Wires pass through the middle of a robot's hollow leg joint, inside shafts that spin at up to 2,300 rpm. Something must keep the two apart, and also carry an encoder disc that follows the joint's slow output.

Distances run rearward from the output face.

- Front: the output flange has a 10.06 mm bore down to 15.35 mm. An entry bush with an 8 mm hole fills its first 3.1 mm.
- Rear: a fixed plastic bush, 10.06 mm bore, from 72.4 to 74 mm.
- Between them, steel shafts have 10.6 mm bores.
- The disc's collar has a 10.06 mm bore and sits from 67.9 to 71.7 mm. It must run within 0.1 mm of the axis.
- Four wires, 3.8 mm across together, are threaded with their contacts already crimped; keep at least 7 mm clear.
- Side load from the wires: 10 N. The joint turns less than one revolution.
- The rear end may reach 75 mm.
- 700 pieces a year.

A stock drawn tube, 10 × 1 mm in 6061, won't do as it comes: its outside may be some 0.08 mm over or under. At its largest it doesn't enter the 10.06 mm bores; at its smallest, bush and collar let the disc sit 0.07 + 0.07 = 0.14 mm off the axis. So the piece is turned from 12 × 2 mm tube, which already has the bore: the outside to 10 h8 (9.978 to 10 mm, measured after anodising), and the length to 70.9 mm, from 3.1 to 74 mm.

The 1 mm wall leaves an 8 mm bore, level with the entry bush, so a crimped contact meets no step on its way in.

The front 12.25 mm is bonded into the output flange, with 0.06 mm on the diameter for adhesive. The rear end runs in the plastic bush with the same play. With the tube at its smallest, bush and collar let the disc sit 0.041 + 0.041 = 0.08 mm off the axis, inside its 0.1 mm. Both ends are thus supported, some 57 mm apart. A 10 N push in the middle bends the tube by 10 × 57³ / (48 × 69,000 × 290) = 0.002 mm, against 0.3 mm of air to the spinning shafts.

It weighs about 5 g. Clear anodising gives the bush a hard surface to run on.

A sharp rear end won't do: the wires leave over it and twist there as the joint turns, so it can cut their insulation and short them. The bore's rear edge is therefore rounded to a 0.5 mm radius, and the other edges are broken by 0.2 mm; both are done before anodising.

The model, in CadQuery:

```python
"""Large cable tube. The output face is at z = 0, and rearward is -z."""

import cadquery as cq

length = 74
tube, tube_wall = 10, 1
MOUTH = 3
EXIT_RADIUS, EDGE_BREAK = 0.5, 0.2  # the bore's rear edge, over which the wires leave and twist; the tube's other edges

result = (
    cq.Workplane("XY", origin=(0, 0, -length))
    .circle(tube / 2)
    .circle(tube / 2 - tube_wall)
    .extrude(length - MOUTH - 0.1)
    .faces(">Z").edges().chamfer(EDGE_BREAK)
    .faces("<Z").edges(cq.selectors.RadiusNthSelector(-1)).chamfer(EDGE_BREAK)
    .faces("<Z").edges(cq.selectors.RadiusNthSelector(0)).fillet(EXIT_RADIUS)
)
```
